- Seals a plastic cover to the flat cheek of a cast robot forearm, to at least IP40. One on each side of the arm, 300 a year.
- Datum: the wrist joint's axis, x toward the tool.
- The cover's rim is a smooth curve through (59, 0), (42, ±42), (0, ±60), (-60, ±61), (-130, ±61), (-200, ±58), (-260, ±46), (-288, ±25), (-298, 0). Its wall is 2.6 thick there, inward from that curve.
- M4 cover screws at (52, 0), (-40, ±52), (-166, ±51), (-260, ±36).
- A 5 mm pin hole in one cheek, 55 to the side of the datum, must be closed too.
- Keep the motor window clear: 68 x 84, centred at (-165, 0).
- The cover is taken off for service and refitted.

I cut it from 1 mm sheet rubber with a steel-rule die, which is cheap to make and gives the whole outline in one stroke.

The frame follows the cover's rim and is 9 wide. Beside the joint it reaches from about 51 to 60 off the centreline, so it lies over the 5 mm pin hole at 55. It also stays outside the motor window, whose edge is at 42.

It doesn't shut the pin hole, though. The cover's wall presses only the outer 2.6 of the band, from about 57.4 outward, and the hole spans 52.5 to 57.5: a 1 mm wire pushed through it can lift the loose rubber, which alone would miss IP40. So the hole has a plug of its own: a bought push-in rubber plug for a hole of 5, one to each arm. It goes in from the cheek's inner side once the wrist joint's zero is set, because the pin for that must pass through this hole into the wrist. With the wrist straight, its rounded edge leaves about 10 at the hole's middle, enough to work the plug in, or out again for a new setting. The wrist comes no nearer than 4.4 to the cheek there and clears the plug's 1 mm head by 3.4. The model below is the gasket alone.

The screws sit close to the frame's inner edge, and a plain 9 mm band would have its 4.5 holes break out there. Each screw therefore gets a round ear of 13. The outline is symmetrical about x, so the same gasket fits both cheeks. Squeezed to 0.8, it takes up small unevenness in the cover.

The part in CadQuery (millimetres):

```python
"""Forearm gasket."""

import math
import cadquery as cq

CLEAR = {3: 3.4, 4: 4.5, 5: 5.5, 6: 6.6, 8: 9, 10: 11, 12: 13.5}
FORE_RIM = [(-298, 0), (-288, -25), (-260, -46), (-200, -58), (-130, -61), (-60, -61), (0, -60), (42, -42), (59, 0)]
FORE_SCREWS = [(52, 0), *((x, side * y) for x, y in ((-40, 52), (-166, 51), (-260, 36)) for side in (-1, 1))]
WELL_D = 9
WELL_WALL = 2
GASKET_W = 9  # reaches over the cheek's pin hole, which a plug of its own shuts
GASKET_T = 1


def flipped(points):
    return [(x, -y) for x, y in points]


def closed(points, z, inset=0):
    """A smooth closed outline through anticlockwise points, at height z, drawn in by inset."""
    count, half = len(points), len(points) // 2
    steps = [0.0]
    for a, b in zip(points, points[1:] + points[:1]):
        steps.append(steps[-1] + math.dist(a, b))

    def directions(through):
        curve = cq.Edge.makeSpline([cq.Vector(x, y, z) for x, y in through], periodic=True, parameters=steps)
        return [cq.Vector(curve._geomAdaptor().DN(s, 1)) for s in steps[:-1]]

    ways = directions(points)
    if inset:
        points = [(x - inset * w.y / w.Length, y + inset * w.x / w.Length) for (x, y), w in zip(points, ways)]
        ways = directions(points)

    # the outline starts and ends at the middle point, where a screw's ear covers the joint
    order = range(half, half + count + 1)
    edge = cq.Edge.makeSpline(
        [cq.Vector(*points[i % count], z) for i in order],
        tangents=[ways[i % count] for i in order],
        parameters=[steps[i % count] + steps[-1] * (i // count) for i in order],
        scale=False,
    )
    return cq.Wire.assembleEdges([edge])


def both_sides(half):
    return half + flipped(half[-2:0:-1])


def gasket(outside, inside, screws):
    """A frame of sheet rubber, with an ear round each screw."""
    ears = cq.Workplane("XY").pushPoints(screws).circle(WELL_D / 2 + WELL_WALL).extrude(GASKET_T)
    holes = cq.Workplane("XY").pushPoints(screws).circle(CLEAR[4] / 2).extrude(GASKET_T)
    return (
        cq.Workplane("XY")
        .newObject([outside, inside])
        .toPending()
        .extrude(GASKET_T)
        .union(ears)
        .cut(holes)
    )


def cover_gasket(rim, screws):
    return gasket(closed(rim, 0), closed(rim, 0, GASKET_W), screws)


def make_forearm_gasket():
    return cover_gasket(both_sides(FORE_RIM), FORE_SCREWS)


result = make_forearm_gasket()
```
